One end of a travelling bridge must be carried down to its drive arm by an upright piece. Take the middle of the arm's tip as datum.

The tip is a vertical steel face, 400 mm long and 25.4 high. It has M12 threads every 70 mm from -175 to +175, and 8 mm dowel holes at -140 and +70. The bridge's horizontal saddle plate lies 362 mm higher and reaches from -500 to +430. The bridge's end weighs 5 kN, which enters the saddle 290 mm outboard of the tip.

A terminal box hangs on the outer face, on four M10 screws at -70 and +130, 127 and 317 mm up. A shelf for the cable chain, from +195 to +365 and 62 mm up, and a knee under the saddle, at -150 and 250 mm deep, are welded to the same face. The bridge must come off and go back to the same place. One per machine, 12 a year.

A flat plate is enough: 19 mm S235, laser-cut, drilled, tapped and reamed in a jig, then painted. The saddle is welded to its top edge.

The overhung weight bends it out of its plane with up to 5000 x 290 = 1.45 kN m. The weakest section is the row of arm holes, where about 557 mm of width is left. That gives 1,450,000 / 33,700 = 43 MPa. At the arm's own width it would be 79 MPa.

Six 13.5 mm holes take M12 screws with room to settle. The two 8 mm reamed holes set the position, so the bridge returns to it. They lie unevenly about the middle, as on the arm.

The six screws are M12 x 45 of class 12.9, tightened to 65 kN each on hardened washers. They keep the arm's face shut to 390,000 x 25.4 / 6 = 1.65 kN m, 14% over the 1.45 kN m. Class 10.9 at 50 kN each would keep it shut only to 300,000 x 25.4 / 6 = 1.27 kN m, 12% under, and beyond that its upper edge would open. Without the washers, the heads would press on the plate with 65,000 / 111 = 586 MPa, and sink in. The screws are coated with zinc flake, because electroplating can make so hard a steel brittle.

The box's M10 threads are cut straight into the plate. The outline leans, with its top edge set further along than the bottom. At the shelf's height it ends at +302, so only 107 of the shelf's 170 mm are welded. That is enough: 0.3 kN from the chain and its lines, 106 mm out, bends the shelf's 9.5 mm plate there with 31,800 / 1,620 = 20 MPa.

The model, in CadQuery:

```python
"""Far bracket. x counts from the middle of the arm's tip, and z from the floor, so that the tip's middle lies at ARM_Z; y = 0 is the middle of the plate's thickness."""

import cadquery as cq


def grid(first, second):
    return [(a, b) for a in first for b in second]


def pair(half, middle=0):
    return (middle - half, middle + half)


def row(start, pitch, count):
    return [start + pitch * k for k in range(count)]


T19 = 19.05
CLEAR = {3: 3.4, 4: 4.5, 5: 5.5, 6: 6.6, 8: 9, 10: 11, 12: 13.5, 16: 17.5}
ARM_Z = 553
ARM_SCREWS_X, ARM_DOWELS_X = row(-175, 70, 6), (-140, 70)  # six M12 of 12.9, at 65 kN each on hardened washers, keep the joint shut to 1650 Nm; it bears 1450
BRACKET_TOP = 915
BRACKET = [(-375, 530), (270, 530), (415, BRACKET_TOP), (-250, BRACKET_TOP), (-380, 775)]
BRIDGE_BOX_X = 30
BRIDGE_BOX_SCREWS = grid(pair(100, BRIDGE_BOX_X), (680, 870))

result = (
    cq.Workplane("XZ")
    .polyline(BRACKET)
    .close()
    .extrude(T19 / 2, both=True)
    .pushPoints(grid(ARM_SCREWS_X, [ARM_Z]))
    .circle(CLEAR[12] / 2)
    .cutThruAll()
    .pushPoints(grid(ARM_DOWELS_X, [ARM_Z]))
    .circle(8 / 2)
    .cutThruAll()
    .pushPoints(BRIDGE_BOX_SCREWS)
    .circle(10 / 2)
    .cutThruAll()
)
```
